This beam carries two pairs of soft gripper fingers under it and a stem on top; 400 are needed a year. From its centre, the stem brings a 7.94 mm pilot 4 mm long, a foot of 11 mm radius, and two M4 screws 15 mm to either side that reach 6.5 mm below the top face, while each finger pair hangs from two M4 × 10 screws 10 mm apart across the beam, with 7 × 4 mm heads and 8 × 0.8 mm washers, which must slide from 12.5 to 44.5 mm along it and end 6.2 mm below the underside. Each pair bends the beam with 1.3 N·m, and beyond 40 mm from the centre air hoses rise 12.5 mm from the centreline.

The sliding screws settle the section. A 10 mm screw that ends 6.2 mm below the underside, less its 0.8 mm washer, leaves a floor of 3 mm. At the inner end of travel the heads come within 10 mm of the centre, under the 11 mm foot, so they must be sunk. Head and washer stand 4.8 mm, which makes the recess 5 mm deep and the bar 8 mm thick.

I mill it from 6061-T6 plate and anodise it. The body is 102 × 22 mm, which keeps it 1.5 mm from upright hoses. The recesses are 18.6 mm wide and take both washers, with 1.7 mm rims left to stiffen the floor. At 1.3 N·m the slotted section sees under 30 MPa. The slots are 4.2 mm wide.

Two rounded lobes carry the stem's M4 threads, outside the body's width. Between the recesses the bar keeps its full thickness around the 8 mm pilot bore, whose mouth is chamfered.

The part in OpenSCAD (millimetres):

```openscad
// Crossbar.

$fn = 96;

PAD_GAP = 56;
PAD_GAP_MIN = 10;
PAD_GAP_MAX = 74;
LEAD_IN = 0.5;
PAD_Y = 2;
GROOVE_Y = 9.5;
BAR_L = 102;
BAR_W = 22;
BAR_T = 8;
BAR_END_R = 26;
BAR_CORNER_R = 3;
LOBE_X = 15;
LOBE_R = 5;
LOBE_BLEND_R = 3.5;
SLOT_W = 4.2;
SLOT_PITCH = 10;
CLAMP_D = 4;
RECESS_W = 18.6;
RECESS_FROM = 7;
RECESS_TO = 49;
RECESS_DEEP = 5;
RECESS_R = 4.3;
PILOT_D = 8;
PAIR_Y = PAD_GAP / 2 - PAD_Y;
CLAMP_Y = PAIR_Y + GROOVE_Y;
SLIDE_IN = (PAD_GAP - PAD_GAP_MIN) / 2;
SLIDE_OUT = (PAD_GAP_MAX - PAD_GAP) / 2;

eps = 0.01;

// A slot along x, its length taken between the end centres.
module slot(length, width) {
    hull()
        for (x = [-length / 2, length / 2])
            translate([x, 0]) circle(d = width);
}

// The 90 degree chamfer at a hole's mouth, which lies at z = 0.
module lead_in(d, size) {
    translate([0, 0, -2 * size])
        cylinder(h = 2 * size + eps, r1 = d / 2 - size, r2 = d / 2 + size + eps);
}

module bar_outline() {
    offset(r = -LOBE_BLEND_R) offset(delta = LOBE_BLEND_R)
        union() {
            offset(r = BAR_CORNER_R) offset(delta = -BAR_CORNER_R)
                intersection() {
                    rotate(90) slot(BAR_L - 2 * BAR_END_R, 2 * BAR_END_R, $fn = 240);
                    square([BAR_W, 2 * BAR_L], center = true);
                }
            slot(2 * LOBE_X, 2 * LOBE_R);
        }
}

module bar_recesses() {
    for (y = [-1, 1] * (RECESS_FROM + RECESS_TO) / 2)
        translate([0, y])
            offset(r = RECESS_R)
                square([RECESS_W - 2 * RECESS_R, RECESS_TO - RECESS_FROM - 2 * RECESS_R], center = true);
}

module bar_slots() {
    for (x = [-1, 1] * SLOT_PITCH / 2, y = [-1, 1] * (CLAMP_Y + (SLIDE_OUT - SLIDE_IN) / 2))
        translate([x, y])
            rotate(90) slot(SLIDE_IN + SLIDE_OUT - (SLOT_W - CLAMP_D), SLOT_W);
}

difference() {
    linear_extrude(BAR_T) bar_outline();
    translate([0, 0, BAR_T - RECESS_DEEP])
        linear_extrude(RECESS_DEEP + eps) bar_recesses();
    translate([0, 0, -eps])
        linear_extrude(BAR_T + 2 * eps) bar_slots();
    for (x = [-LOBE_X, LOBE_X])
        translate([x, 0, -eps]) cylinder(h = BAR_T + 2 * eps, d = CLAMP_D);
    translate([0, 0, -eps]) cylinder(h = BAR_T + 2 * eps, d = PILOT_D);
    translate([0, 0, BAR_T]) lead_in(PILOT_D, LEAD_IN);
}
```
